In a toy car's gearbox, a wheel must drive a sintered steel pinion on the same axis, and the two must never slip or part. Heights share one datum.

- The pinion: nine teeth, 34 mm across the tips and 21 mm across the roots, bore 14 mm, heights 27 to 53.5. Its teeth must stay bare from 38 up.
- Both turn on a fixed 10 mm hardened pin, between stops at 24 and 54.
- Driver: steel, 10 teeth, module 1.75, shift +0.35, heights 15 to 37.5, axis 37.71 mm away. Reduction 3.3.
- Another gear passes overhead at 38 and one below at 22.5. The housing leaves room for 63 mm across.
- 8.3 N m with the car's wheel blocked; about 450 rpm, both ways.
- Greased for life. 100,000 a year.

I mould this wheel in nylon directly round the steel pinion, because nylon bears an insert without cracking and no separate fastening is needed. The hub holds the pinion's nine teeth over 9 mm of their length. At 8.3 N m the pressure on them is about 8,300 / (9 × 13.75 × 9 × 6.5) = 1.1 MPa.

The nylon also runs through the pinion's bore as a sleeve 1.9 mm thick. It is reamed to 10.2 mm, so nylon turns on the hardened pin over 29.5 mm.

A reduction of 3.3 gives 33 teeth, shifted by -0.3 module to suit the centre distance. They fill heights 24 to 37, leaving 1 mm under the gear above. A 3.5 mm rim, a 3 mm web and eleven ribs carry them. Nine small cores between the pinion's teeth thin the nylon there. The flanks ease off by 0.07 mm at the top.

CAD program (CadQuery, mm):

```python
"""Third wheel."""

from math import acos, cos, degrees, radians, sin, tan
import cadquery as cq


class Gear:
    def __init__(self, module, teeth, shift, tip_d, low, high, relief=0):
        self.module, self.teeth, self.shift, self.tip_d = module, teeth, shift, tip_d
        self.low, self.high, self.relief = low, high, relief


class Pin:
    def __init__(self, d, length, lead, grip, top, boss_d):
        self.d, self.length, self.lead = d, length, lead
        self.grip, self.top, self.boss_d = grip, top, boss_d


WALL = 2
RIB = 1.8
BOSS_WALL = 1.5
EDGE_R = 1
FINE_DRAFT = 0.6
RECESS_DRAFT = 10
PLAY = 0.2
PINIONS = [Gear(0.8, 10, 0.3, 10, 5, 17), Gear(1.25, 12, 0.4, 18.4, 10, 23, 0.07), Gear(1.75, 10, 0.35, 22, 15, 37.5), Gear(3, 9, 0.25, 34, 27, 53.5)]
WHEELS = [Gear(0.8, 58, 0, 48, 5, 11), Gear(1.25, 42, 0, 55, 12.5, 22.5, 0.07), Gear(1.75, 33, -0.3, 60.2, 24, 37, 0.07), Gear(3, 29, -0.15, 92.2, 38, 53.5, 0.1)]
HEADINGS = [-93.5, -16.5, 48.5, -12]  # from each pinion toward its wheel
PRESSURE_ANGLE, PARALLEL_DEPTH = 20, 7.8
WEB, RECESSES, RIMS = 3, [1, 2, 2.5, 0], [2.5, 3, 3.5, 2.5]
WHEEL_RIBS = [6, 6, 11, 29]
PINION_BORES = {0: 3.16, 2: 11, 3: 14}  # H5, pressed on the motor's h5 shaft, 0.005 to 0.015 tight; lined with the wheel's nylon as a bearing
PINS = [Pin(5, 35, 0.8, 0.05, 30.5, 10), Pin(8, 45, 1.6, 0.06, 46, 14.5), Pin(10, 55, 2, 0.07, 61, 15)]


def polar(r, angle):
    return r * cos(radians(angle)), r * sin(radians(angle))


def working_r(gear):
    return gear.module * (gear.teeth / 2 + gear.shift)


def root_r(gear):
    return working_r(gear) - 1.25 * gear.module


def cone(d, start, end, angle=FINE_DRAFT):
    """A drafted boss or hole of diameter d at height start, which narrows toward end."""
    height = abs(end - start)
    return cq.Solid.makeCone(d / 2, d / 2 - height * tan(radians(angle)), height, cq.Vector(0, 0, start), cq.Vector(0, 0, end - start))


def tooth_outline(gear, z, phase, thin=0):
    """Involute teeth with fully rounded roots, one of them at the angle phase, cut back all round by thin."""
    involute = lambda angle: tan(angle) - angle
    pressure, pitch = radians(PRESSURE_ANGLE), 360 / gear.teeth
    base_r, backlash = gear.module * gear.teeth / 2 * cos(pressure), 0.1 + 0.05 * gear.module
    half = pitch / 4 + degrees((2 * gear.shift * tan(pressure) - backlash / 2 / gear.module) / gear.teeth + involute(pressure) - thin / base_r)
    foot, tip = max(base_r, root_r(gear) + 0.4 * gear.module - thin), gear.tip_d / 2 - thin
    flank = [(r, half - degrees(involute(acos(base_r / r)))) for r in (foot + (tip - foot) * (k / 4) ** 1.5 for k in range(5))]
    outline = cq.Workplane("XY", origin=(0, 0, z))
    for middle in (phase + k * pitch for k in range(gear.teeth)):
        rising, falling = ([polar(r, middle + side * angle) for r, angle in flank] for side in (-1, 1))
        next_foot = polar(flank[0][0], middle + pitch - flank[0][1])
        outline = (
            outline.spline(rising)
            .threePointArc(polar(tip, middle), falling[-1])
            .spline(falling[::-1])
            .threePointArc(polar(root_r(gear) - thin, middle + pitch / 2), next_foot)
        )
    return outline.close()


def moulded_teeth(gear, phase):
    # Flanks are parallel as deep as a mould lets them go; beyond that they ease off by about what a tooth bends in running
    levels = {gear.low: 0, min(gear.low + PARALLEL_DEPTH, gear.high): 0, gear.high: gear.relief}
    return cq.Solid.makeLoft([tooth_outline(gear, z, phase, thin).val() for z, thin in levels.items()], True)


def wheel_blank(stage, hub_d):
    """A toothed rim on a web, with a tooth gap toward its pinion."""
    wheel = WHEELS[stage]
    inner_r, web_top = root_r(wheel) - RIMS[stage], wheel.high - RECESSES[stage]
    teeth = moulded_teeth(wheel, HEADINGS[stage] + 180 + 180 / wheel.teeth)
    # cored from below between ribs
    pocket_outlines = (
        cq.Sketch()
        .circle(inner_r)
        .circle(hub_d / 2, mode="s")
        .parray(inner_r, HEADINGS[stage] + 180, 360, WHEEL_RIBS[stage])
        .rect(2 * inner_r - hub_d / 2, RIB, mode="s")
        .reset()
    )
    pockets = (
        cq.Workplane("XY", origin=(0, 0, wheel.low))
        .placeSketch(pocket_outlines)
        .extrude(web_top - WEB - wheel.low, taper=FINE_DRAFT)
        .edges("not <Z")
        .fillet(EDGE_R)
    )
    return (
        cq.Workplane(obj=teeth)
        .cut(cone(2 * inner_r, wheel.high, web_top, RECESS_DRAFT))
        .cut(pockets)
    )


stage = 2

wheel, pinion = WHEELS[stage], PINIONS[stage + 1]
hub_d, hub_top = pinion.tip_d + 2 * WALL, wheel.high - 1

steel_pinion = tooth_outline(pinion, pinion.low, HEADINGS[stage + 1]).extrude(pinion.high - pinion.low)
lining = (
    cq.Workplane("XY", origin=(0, 0, wheel.low))
    .circle(PINION_BORES[stage + 1] / 2)
    .extrude(pinion.high - wheel.low)
)
# cored between the pinion's coarse teeth
core = cone(pinion.module, wheel.low, hub_top - WALL)
cores = (
    cq.Workplane("XY")
    .polarArray(pinion.tip_d / 2 - BOSS_WALL, HEADINGS[stage + 1] + 180 / pinion.teeth, 360, pinion.teeth)
    .eachpoint(lambda loc: core.moved(loc))
)

result = (
    wheel_blank(stage, hub_d)
    .union(cone(hub_d, wheel.high - RECESSES[stage], hub_top, RECESS_DRAFT))
    .cut(steel_pinion)
    .union(lining)
    .cut(cores)
    .faces(">Z")
    .workplane(origin=(0, 0, 0))
    .hole(PINS[stage].d + PLAY)
)
```
